A servo raises and lowers a robot's wheels through a ball screw, and this part joins motor, thrust bearing and robot. Heights are along the screw, from the part's lower end. A 12 × 32 × 15.9 mm bearing sits at the bottom, kept in by a plate with M4 screws at ±22 mm; a locknut 22 mm across lies above it. A coupling 30 mm in diameter fills 27 to 62 mm, and its clamp screw, 32 mm up and 10 mm off the axis, must be reached from the side. The servo has a 60 mm flange, a 50 × 3 mm pilot, four M4 screws on a 70 mm circle and a 30 mm shaft that must enter the coupling. The whole unit must rock freely in two 10 mm bushes, 61 mm apart between their flanges, 36 mm up. Peak thrust is 2.2 kN, upward. Make 4,000 a year.

Bearing, coupling and pilot share one axis, so I make a single block: 6061-T6 bar, 60 × 60 × 81 mm, milled from both ends. For the second end the block is centred on the through bore, which keeps motor and screw in line.

The bearing's seat is 32 mm, under a lip with a 26 mm opening that passes the locknut. The lip is 3.1 mm thick and takes the upward thrust: 2,200 / (π × 32 × 3.1) = 7 MPa in shear. The retaining plate's screws then carry only the reverse load.

A 34 mm bore gives the coupling 2 mm all round, and a 10 mm side hole reaches its clamp screw. The pilot's recess is 6 mm deep and leaves 5 mm of wall. Cross holes of 9.98 mm take pressed pins for the bushes. At 60 mm wide, the block has 0.5 mm of float on each side.

CAD program (build123d, mm):

```python
"""Lift housing."""

import math
from build123d import *

HOUSING = (60, 60, 81)
HOUSING_Z = 614
TRUNNION = (10, 26)
HANGER_Z = 650
THRUST_D, THRUST_B, THRUST_LIP, LIP_TOP = 32, 15.9, 26, 19  # for a 3201 bearing
LIFT_PILOT = 50
LIFT_PCD = 70
LIFT_CHAMBER = 6
COUPLING_ROOM = 34
KEY_HOLE = 10
KEY_HOLE_AT = (10, 32)
CAP_SCREWS = [(-22, 0), (22, 0)]
LOW = (Align.CENTER, Align.CENTER, Align.MIN)
HIGH = (Align.CENTER, Align.CENTER, Align.MAX)


def top(z):
    return Plane.XY.offset(z)


def circle_of(radius, count, start=45):
    return [(radius * math.cos(math.radians(start + k * 360 / count)), radius * math.sin(math.radians(start + k * 360 / count))) for k in range(count)]


def holes(plane, points, d, depth, sunk=0, back=False, pointed=False):
    """Holes that go in against the plane's normal, or along it if back; sunk: the size of a countersunk screw."""
    with Locations(*[plane.location * Pos(x, y) * Rot(180 * back, 0, 0) for x, y in points]):
        Cylinder(d / 2, depth, align=HIGH, mode=Mode.SUBTRACT)
        if pointed:
            with Locations((0, 0, -depth)):
                Cone(0, d / 2, 0.3 * d, align=HIGH, mode=Mode.SUBTRACT)
        if sunk:
            Cone(d / 2, 1.12 * sunk, 1.12 * sunk - d / 2, align=HIGH, mode=Mode.SUBTRACT)


def outline(points):
    """A sketch through corners (x, y), or (x, y, radius) where one is rounded."""
    if sum(a[0] * b[1] - a[1] * b[0] for a, b in zip(points, points[1:] + points[:1])) < 0:
        points = points[::-1]
    with BuildSketch() as sketch:
        Polygon(*[p[:2] for p in points], align=None)
        for x, y, radius in (p for p in points if len(p) == 3):
            fillet(sketch.vertices().sort_by_distance((x, y, 0))[0], radius)
    return sketch.sketch


def spin(profile, mode=Mode.ADD):
    revolve(Plane.XZ * outline(profile), Axis.Z, mode=mode)


TRUNNION_SEAT = TRUNNION[0] - 0.02

width, depth, height = HOUSING
with BuildPart() as housing:
    Box(*HOUSING, align=LOW)
    seat, lip, room, pilot = THRUST_D / 2, THRUST_LIP / 2, COUPLING_ROOM / 2, LIFT_PILOT / 2 + 0.02
    spin([(0, 0), (seat + 0.5, 0), (seat, 0.5), (seat, THRUST_B), (lip, THRUST_B), (lip, LIP_TOP), (room, LIP_TOP), (room, height - LIFT_CHAMBER),
          (pilot, height - LIFT_CHAMBER), (pilot, height - 0.5), (pilot + 0.5, height), (0, height)], Mode.SUBTRACT)
    holes(top(height), circle_of(LIFT_PCD / 2, 4), 4, 12)
    holes(Plane.XY, CAP_SCREWS, 4, 11, back=True)
    holes(Plane.YZ.offset(width / 2), [(0, HANGER_Z - HOUSING_Z)], TRUNNION_SEAT, width)
    holes(Plane.XZ.offset(-depth / 2), [KEY_HOLE_AT], KEY_HOLE, depth / 2, back=True)  # for the coupling's key

result = housing.part
```
